- A camera head of about 130 g tilts 45° each way between two fixed arms, 79 apart. This is its rear body, which carries it on both sides.
- Datum: tilt axis (x) at the middle of the head; x left, y rear.
- Front piece: meets it at y -35.5, 74 x 74 outside with R16 corners; a rim 69.9 square enters 2.5. M3 threads at z ±30.5 face the rear.
- Left: servo horn with two arms, 28 tip to tip, 4.4 wide, 1.5 thick, inner face at x 31.5, hub Ø7.2. An M2 screw on the axis comes from inside the head. The servo's gear covers reach in to x 35.7, within Ø19.
- Right: plastic pivot, Ø22, reaching in to x -30, with a camera ribbon through it.
- Torque: 0.18 N m at stall.
- Room: 65 radius about the axis.
- One a year.

The shell is a rounded box with 1.8 mm walls, printed in PETG on its back. Its rear ends at y 51.5, and with 16 mm edges the corners stay within 57.2 mm of the axis.

On the left the horn lies in a pocket of its own shape, so its two arms carry the torque and not the small screw. At stall, arms that bear about 24 mm apart push with 7.5 N each. The M2 screw clamps a 2 mm wall to the horn. A 21 mm recess outside clears the ends of the servo's gear covers by 0.4 mm.

On the right a bush runs on the pivot over 8.5 mm. It starts 1 mm from the arm. A bore that lies on its side prints out of round, so it is drilled and reamed to 22.3 mm afterwards. The ribbon comes straight in through the pivot.

Two tubes lead the front's screws through from the back, with room for head and key.

The model, in CadQuery:

```python
"""Head shell."""

import cadquery as cq

SIDES = (1, -1)  # above and below the axis
WALL, THIN_WALL = 2, 1.8
LEAD_IN = 0.4
GRIP = 3
M3_CLEAR = 3.4
M3_HEAD_ROOM = 6.4
M2_CLEAR = 2.4
FAR = 200  # beyond the head
PILLAR_D = 9.6
SIDE_GAP = 1
GAP_HALF = 39.5
PANEL_SEAM = 44
PIVOT_D = 22
PIVOT_L = 14
SERVO_EAR_T = 2.5
SERVO_COLLAR_TOP = 10.8
HORN_HUB = 7.2
HORN_REACH = 14
HORN_TOP = 15
HORN_WALL = 2
TILT_SERVO_X = PANEL_SEAM + SERVO_EAR_T
HEAD_W, HEAD_L, HEAD_R = 74, 103, 16
HEAD_SEAM = -HEAD_L / 2 + HEAD_R
HEAD_SCREW_Z = 30.5
HEAD_JOINTS = [(0, s * HEAD_SCREW_Z) for s in SIDES]


def head_bars(d, start, end):
    """Cylinders along the head's joints, measured from the seam."""
    return (
        cq.Workplane("XZ", origin=(0, HEAD_SEAM + start, 0))
        .pushPoints(HEAD_JOINTS)
        .circle(d / 2)
        .extrude(start - end)
    )


def servo_plane(height):
    """A plane across the servo's axis, at a height above its ears."""
    return cq.Workplane("YZ", origin=(TILT_SERVO_X - height, 0, 0))


def horn_pocket(depth, play=0.1):
    """Keys a piece to a servo's horn."""
    hub = servo_plane(HORN_TOP).circle(HORN_HUB / 2 + play).extrude(depth)
    arms = servo_plane(HORN_TOP).slot2D(2 * (HORN_REACH + play), 4.4 + 2 * play, 90).extrude(depth)
    return hub.union(arms)


JOURNAL_X = SIDE_GAP - GAP_HALF  # the bush that runs on the idle pivot
JOURNAL_D, JOURNAL_L = PIVOT_D + 0.3, PIVOT_L - PANEL_SEAM + GAP_HALF - SIDE_GAP


def head_skin(inset=0):
    return (
        cq.Workplane("XY")
        .box(HEAD_W - 2 * inset, HEAD_L - 2 * inset, HEAD_W - 2 * inset)
        .edges()
        .fillet(HEAD_R - inset)
    )


flank = TILT_SERVO_X - HEAD_W / 2  # the side wall, in the servo's z
tubes = head_bars(PILLAR_D, 0, HEAD_L).intersect(head_skin(THIN_WALL / 2))
behind_seam = cq.Workplane("XY").box(2 * FAR, FAR, 2 * FAR).translate((0, HEAD_SEAM - FAR / 2, 0))

shell = (
    head_skin()
    .cut(head_skin(THIN_WALL))
    .cut(behind_seam)
    .union(tubes)
    .cut(head_bars(M3_CLEAR, -1, GRIP + 1))
    .cut(head_bars(M3_HEAD_ROOM, GRIP, HEAD_L))
)

horn_slab = (
    servo_plane(HORN_TOP + HORN_WALL)
    .rect(13, 2 * HORN_REACH + 5)
    .extrude(HORN_TOP + HORN_WALL - flank - 1)
    .edges("|X")
    .fillet(5)
)
collar = servo_plane(SERVO_COLLAR_TOP + WALL).circle(25 / 2).extrude(SERVO_COLLAR_TOP + WALL - flank - 1)
# room for the servo's gear covers
gear_room = servo_plane(SERVO_COLLAR_TOP + 0.4).circle(21 / 2).extrude(SERVO_COLLAR_TOP + 0.4 - flank)
# the horn's screw clamps this wall
horn_screw = servo_plane(HORN_TOP + HORN_WALL).circle(M2_CLEAR / 2).extrude(HORN_WALL)
shell = (
    shell.union(horn_slab)
    .union(collar)
    .cut(gear_room)
    .cut(horn_pocket(HORN_TOP - flank))
    .cut(horn_screw)
)

journal = cq.Workplane("YZ", origin=(JOURNAL_X, 0, 0))
shell = (
    shell.union(journal.circle(PIVOT_D / 2 + 3).extrude(JOURNAL_L))
    .cut(journal.circle(JOURNAL_D / 2).extrude(JOURNAL_L))
    .faces("<X")
    .edges(cq.selectors.RadiusNthSelector(0))
    .chamfer(LEAD_IN)
)

result = shell
```
